This is the rim of a steam vessel's hinged lid: it holds a dome (350 mm across, 2.5 mm thick, inner radius 600 mm, pole 43 mm up) and passes 27.5 kN of thrust to eight swing bolts, 4 kN each with preload. From the centre of its sealing face, y to the rear, the seal touches at radii of 183 to 190 mm; M12 bolts swing up at radius 228, at 22.5° and every 45°, with nuts 24 mm across; a 9.8 mm hinge pin lies at y = 240, 11.5 up, between ears 96 mm apart, and carries a 77.5 mm spring core, whose 7 mm wire leg runs forward at x = 34.7, 35 up, lifting with 700 N. Opened to 95°, the lid must stop against an upright face of the hinge bracket at y = 226, 14 to 33 mm below the sealing face. A sheet cover, 380 mm across, takes radial M5 screws at 38° and every 90°, 15 up. It works at 134 °C; 2,000 a year.

Lugs, hinge cheeks and a spring boss on one ring would waste most of a plate, so I cast it in stainless 304, by the lost-wax process for the sake of the 8 mm cheeks. Faces and grooves are turned, and the holes drilled.

The ring is 23 mm thick and 420 mm across. Each lug is 38 mm wide with a 13 mm slot, whose end stops the bolt upright. A seat 25 mm wide and 1.5 mm deep keeps the nut from slipping outward.

The dome sits under a lip near the top, where its inward pull opposes the bolts' twist. The cover's groove leaves only 10 mm of metal. Counting no help from the hoop, 4 kN on a 43 mm arm over 145 mm of width gives about 70 MPa there.

The cheeks stand 79 mm apart inside and 95 outside, which gives 0.5 mm of play at each ear. They run on behind the pin to round ends, centred 28 mm from it, which meet the bracket's face at 95°. The wire's leg lifts in a 7.5 mm hole through the boss.

The part in CadQuery (millimetres):

```python
"""Lid ring."""

from math import hypot, sqrt
import cadquery as cq

BORE = 350
RING_D = 420
BOLT_R = 228
BOLT_ANGLES = [22.5 + 45 * k for k in range(8)]
LUG_W, LUG_TIP, LUG_ROUND, LUG_ROOT = 38, 243, 4, 8
SLOT_W = 13
PIN_HOLE = 10
LID_H = 23
NUT_SEAT_D, NUT_SEAT = 25, 1.5  # keeps a tight nut from slipping off its lug
DOME_T, DOME_CROWN, DOME_TOP, DOME_LIP = 2.5, 600, 43, 4  # welded under a lip high in the ring, where its pull works against the bolts' twist
LEDGE, COVER_GROOVE_D = 10, 370  # floor and inner wall of the cover's groove
COVER_D = 380
COVER_SCREW_ANGLES = [38 + 90 * k for k in range(4)]
COVER_SCREW_H = 15
COVER_PLAY = 0.8
HINGE_Y = 240
TAIL = 28
SPRING_WIRE = 7
COIL_D = 47
COIL_TURNS = 9.25
COIL_PITCH = 7.5
COIL_L = COIL_TURNS * COIL_PITCH
MANDREL_L = 77.5
MANDREL_PLAY = 0.75
CHEEK_W = 8
SPRING_BAY = MANDREL_L + 2 * MANDREL_PLAY
TONGUE_W = SPRING_BAY + 2 * CHEEK_W
BOSS_Y, BOSS_W, BOSS_L, BOSS_HOLE = 198, 17, 12, 7.5  # on top of the ring, for the spring's leg


def at_bolts(r, z=0):
    """A workplane with a point on each bolt's radius."""
    return cq.Workplane(origin=(0, 0, z)).polarArray(r, BOLT_ANGLES[0], 360, len(BOLT_ANGLES))


def lugged_disc():
    """The disc with its eight lugs, still without slots and bore."""
    lugs = at_bolts((BORE / 2 + LUG_TIP) / 2).rect(LUG_TIP - BORE / 2, LUG_W).extrude(LID_H)
    disc = cq.Workplane().circle(RING_D / 2).extrude(LID_H).union(lugs)
    disc = (
        disc.edges("|Z")
        .filter(lambda e: hypot(e.Center().x, e.Center().y) > LUG_TIP)
        .fillet(LUG_ROUND)
    )
    return (
        disc.edges("|Z")
        .filter(lambda e: hypot(e.Center().x, e.Center().y) < RING_D / 2 + 0.1 and abs(e.Center().y) > 1)
        .fillet(LUG_ROOT)
    )


BOSS_H = (LID_H + COIL_D + SPRING_WIRE - BOSS_HOLE) / 2  # the leg bears on the top of its hole
DOME_SEAT = [(r, DOME_TOP - DOME_CROWN + sqrt((DOME_CROWN + DOME_T) ** 2 - r**2)) for r in (BORE / 2, BORE / 2 - DOME_LIP)]
LID_BORE = [(BORE / 2, 0), *DOME_SEAT, (BORE / 2 - DOME_LIP, LID_H)]


def lid_casting():
    """The ring with its slotted lugs, two cheeks for the hinge and a boss for the spring's leg."""
    cheeks = (
        cq.Workplane("YZ", origin=(SPRING_BAY / 2, 0, 0))
        .moveTo(BORE / 2, 0)
        .lineTo(HINGE_Y + TAIL, 0)
        .threePointArc((HINGE_Y + TAIL + LID_H / 2, LID_H / 2), (HINGE_Y + TAIL, LID_H))
        .lineTo(BORE / 2, LID_H)
        .close()
        .extrude(CHEEK_W)
        .mirror("YZ", union=True)
    )
    part = (
        lugged_disc()
        .union(cheeks)
        .edges("|Z")
        .filter(lambda e: abs(e.Center().x) < TONGUE_W / 2 + 0.1 and 0 < e.Center().y < RING_D / 2)
        .fillet(LUG_ROUND)
    )
    part = part.cut(at_bolts(BOLT_R - 6 + LUG_W / 2).slot2D(LUG_W, SLOT_W).extrude(LID_H))

    boss = (
        cq.Workplane("XZ", origin=(COIL_L / 2, BOSS_Y, LID_H))
        .slot2D(2 * (BOSS_H - LID_H) + BOSS_W, BOSS_W, 90)
        .extrude(BOSS_L / 2, both=True)
    )
    boss_foot = cq.selectors.BoxSelector(
        (COIL_L / 2 - BOSS_W / 2 - 0.5, BOSS_Y - BOSS_L / 2 - 0.5, LID_H - 0.1),
        (COIL_L / 2 + BOSS_W / 2 + 0.5, BOSS_Y + BOSS_L / 2 + 0.5, LID_H + 0.1),
    )
    part = part.union(boss).edges(boss_foot).fillet(1)

    return part.cut(at_bolts(BOLT_R, LID_H - NUT_SEAT).circle(NUT_SEAT_D / 2).extrude(NUT_SEAT))


bore = cq.Workplane("XZ").polyline([(0, 0), *LID_BORE, (0, LID_H)]).close().revolve(360, (0, 0), (0, 1))
cover_groove = (
    cq.Workplane(origin=(0, 0, LEDGE))
    .circle((COVER_D + COVER_PLAY) / 2)
    .circle(COVER_GROOVE_D / 2)
    .extrude(LID_H)
)
pin_hole = cq.Workplane("YZ", origin=(0, HINGE_Y, LID_H / 2)).circle(PIN_HOLE / 2).extrude(TONGUE_W, both=True)
boss_hole = cq.Workplane("XZ", origin=(COIL_L / 2, BOSS_Y, BOSS_H)).circle(BOSS_HOLE / 2).extrude(BOSS_L, both=True)
cover_screw = (
    cq.Workplane("YZ", origin=(COVER_D / 2 - 1, 0, COVER_SCREW_H))
    .circle(5 / 2)
    .extrude((RING_D - COVER_D) / 2 + 2)
)

part = lid_casting().cut(bore).cut(cover_groove).cut(pin_hole).cut(boss_hole)
for angle in COVER_SCREW_ANGLES:
    part = part.cut(cover_screw.rotate((0, 0, 0), (0, 0, 1), angle))

result = part
```
